This piece closes the underside of a radio-control servo and holds its circuit board; 5,000 are needed a year. With z up from the servo's base, it meets a 40.5 x 20.5 mm metal case with R1.8 corners at z 5.2, whose four corner feet reach down to z 3.65, set in 0.95 mm from the outline. Four 2 mm screws with heads 3.8 mm across and 1.66 mm high enter from below at ±17.6, ±7.6 mm from the middle, the board is 0.8 mm thick with its top against those feet and parts on its underside, and a rubber cable boot with a neck 5.8 mm wide and 3.2 mm high, to be squeezed by 0.35 mm each way, leaves one end at z 4.3, under a notch in the metal case 5.45 mm wide with its roof at z 5.725, amid oil mist and vibration.

The screw heads must pull this cover against the metal feet and hold the board on the way. Glass-filled nylon, injection moulded, gives all the steps in one shot and stands oil.

- Posts round the screws rise to z 3.65 and bear on the feet, so the screws do not bend the board.
- Four ledges at z 2.85 hold the 0.8 mm board up to the same feet.
- The rim is rebated 0.8 mm from the outline, which leaves 0.15 mm a side for the feet to register.
- Below the board a 1.2 mm floor leaves 1.65 mm for parts and padding.
- The heads sink into bores 4 mm wide and 2 mm deep, with 1.65 mm of nylon above them.
- The boot's notch is 5.45 mm wide with its floor at z 2.875, which gives the squeeze.

The outside has 1 degree of draft, and its lower edge is rounded to 0.7 mm.

The part in build123d (millimetres):

```python
"""Bottom cover."""

import math
from build123d import *

LENGTH, WIDTH, CORNER_R = 40.5, 20.5, 1.8
BOTTOM_H = 5.2
DRAFT = 0.5  # degrees, on moulded walls
INSIDE_R = 0.4  # where moulded walls meet a floor
RIM = 0.8
RIM_R = 1.5
SCREW_X, SCREW_Y, SCREW_HOLE = 17.6, 7.6, 2.2  # four case screws from below
SCREWS = [(sx * SCREW_X, sy * SCREW_Y) for sx in (-1, 1) for sy in (-1, 1)]
LEAD_Z, CORE_D = 4.3, 1.3  # where the lead leaves the case
BOARD_T = 0.8
BOARD_TOP = LEAD_Z - CORE_D / 2
BOARD_Z = BOARD_TOP - BOARD_T
FLOOR, BOTTOM_EDGE_R, BOTTOM_WALL = 1.2, 0.7, 1.3
HEAD_BORE, HEAD_DEPTH, LEDGE_R, BOTTOM_POST_R = 4, 2, 2.85, 1.9
BOOT_NECK_W = 5.8
BOOT_NECK_H = 3.2
BOOT_SQUEEZE = 0.35
BOOT_NOTCH_W = BOOT_NECK_W - BOOT_SQUEEZE
NOTCH_FLOOR, NOTCH_ROOF = (LEAD_Z + way * (BOOT_NECK_H - BOOT_SQUEEZE) / 2 for way in (-1, 1))
ON_BASE = (Align.CENTER, Align.CENTER, Align.MIN)


def level(z):
    return Plane.XY.offset(z)


def outline(inset=0, radius=None):
    """The case seen from above, drawn in by inset."""
    with BuildSketch() as plan:
        RectangleRounded(LENGTH - 2 * inset, WIDTH - 2 * inset, radius or CORNER_R - inset)
    return plan.sketch


def drafted(plan, z, height, angle=DRAFT):
    """The plan at level z, drawn up (or down, for a negative height) with its sides leaning in."""
    with BuildPart() as prism:
        with BuildSketch(level(z)):
            add(plan)
        extrude(amount=height, dir=(0, 0, 1))
        draft([face for face in prism.faces() if abs(face.normal_at().Z) < 0.5], level(z), math.copysign(1, height) * angle)
    return prism.part


def corner_posts(radius, reach=4):
    """Four posts round the case screws, each filled out into its corner."""
    with BuildSketch() as posts:
        with Locations([(x + math.copysign(reach - radius, x), y + math.copysign(reach - radius, y)) for x, y in SCREWS]):
            RectangleRounded(2 * reach, 2 * reach, radius)
    return posts.sketch


def hollow(plan, z, height):
    """A moulded room, open at level z, with its far corners rounded."""
    with BuildPart() as room:
        add(drafted(plan, z, height))
        fillet(room.edges().group_by(Axis.Z)[-1 if height > 0 else 0], INSIDE_R)
    return room.part


plan, rebate, room = outline(), outline(RIM, RIM_R), outline(BOTTOM_WALL, RIM_R / 2)
ledges, posts = corner_posts(LEDGE_R), corner_posts(BOTTOM_POST_R)
with BuildPart() as cover:
    add(drafted(plan, BOTTOM_H, -BOTTOM_H, 2 * DRAFT))
    fillet(cover.edges().group_by(Axis.Z)[0], BOTTOM_EDGE_R)
    with BuildSketch(level(BOARD_TOP)):  # the posts bear on the centre case's feet
        add(rebate)
    extrude(amount=BOTTOM_H, mode=Mode.SUBTRACT)
    with BuildSketch(level(BOARD_Z)):  # four ledges clamp the board against those feet
        add(room)
        add(posts, mode=Mode.SUBTRACT)
    extrude(amount=BOTTOM_H, mode=Mode.SUBTRACT)
    add(hollow(room - ledges, BOARD_Z, FLOOR - BOARD_Z), mode=Mode.SUBTRACT)
    with BuildSketch(Plane.YZ.offset(LENGTH / 2)):  # the boot's notch
        with Locations((0, NOTCH_FLOOR)):
            Trapezoid(BOOT_NOTCH_W, BOTTOM_H, 90 + DRAFT, align=(Align.CENTER, Align.MIN))
    extrude(amount=2 * BOTTOM_WALL, both=True, mode=Mode.SUBTRACT)
    with Locations(SCREWS):
        Hole(SCREW_HOLE / 2)
        Cylinder(HEAD_BORE / 2, HEAD_DEPTH, align=ON_BASE, mode=Mode.SUBTRACT)

result = cover.part
```
